The frame of a ladle clamp has a back plate and two upright cheeks. Tubes that guide the clamp's arms pass through both cheeks. When the clamp grips, the tubes try to turn the cheeks opposite ways about the cross axis, with 3.1 kN m each. The frame needs a tie across its top and another across its bottom.

From the frame's centre:

- Cheeks: inner faces 410 mm apart, 25 mm thick, ends at 305 mm above and below.
- Depth: 160 mm from the back plate to the cheeks' front edges, where a flat heat shield is screwed on.
- The outermost guide tubes reach 278 mm above and below the centre and must stay clear.
- All joints can be reached from outside only.
- 40 a year.

Only 27 mm lie between a guide tube and the cheeks' ends, so the tie is a flat plate. At 12 mm it leaves 7 mm to the tube, and 8 mm of cheek outside it as a ledge for the weld.

It fills the space between the cheeks, 410 × 160 mm. With the full depth it works as a stiff web in its own plane, and its front edge is flush for the shield.

If the two ties alone take the twist, 3.1 kN m over some 580 mm is 5.3 kN at each. That bends a plate by 5.3 × 0.205 = 1.1 kN m at the cheek, and 12 × 160²/6 mm³ makes it 21 MPa.

It is laser-cut from S355 like the plates it joins, and painted after welding.

CAD program (build123d, mm):

```python
"""Clamp end. X points forward and counts from the back of the truck's cabinet, so that the back plate's front face lies at 1185; Y counts from the frame's centre, Z from the tie's underside."""

from build123d import *

PLATE_T = 20
HEAVY_T = 25
BAR_X = 1125
BAR_T = 40
CLAMP_Y = 230
CLAMP_FRONT = 1345
BACK_X = BAR_X + BAR_T
CHEEK_X = BACK_X + PLATE_T
END_T = 12


def rect(u0, u1, v0, v1, r=0, mode=Mode.ADD):
    with Locations(((u0 + u1) / 2, (v0 + v1) / 2)):
        RectangleRounded(u1 - u0, v1 - v0, r, mode=mode) if r else Rectangle(u1 - u0, v1 - v0, mode=mode)


with BuildPart() as plate:
    with BuildSketch():
        rect(CHEEK_X, CLAMP_FRONT, HEAVY_T - CLAMP_Y, CLAMP_Y - HEAVY_T)
    extrude(amount=END_T)

result = plate.part
```
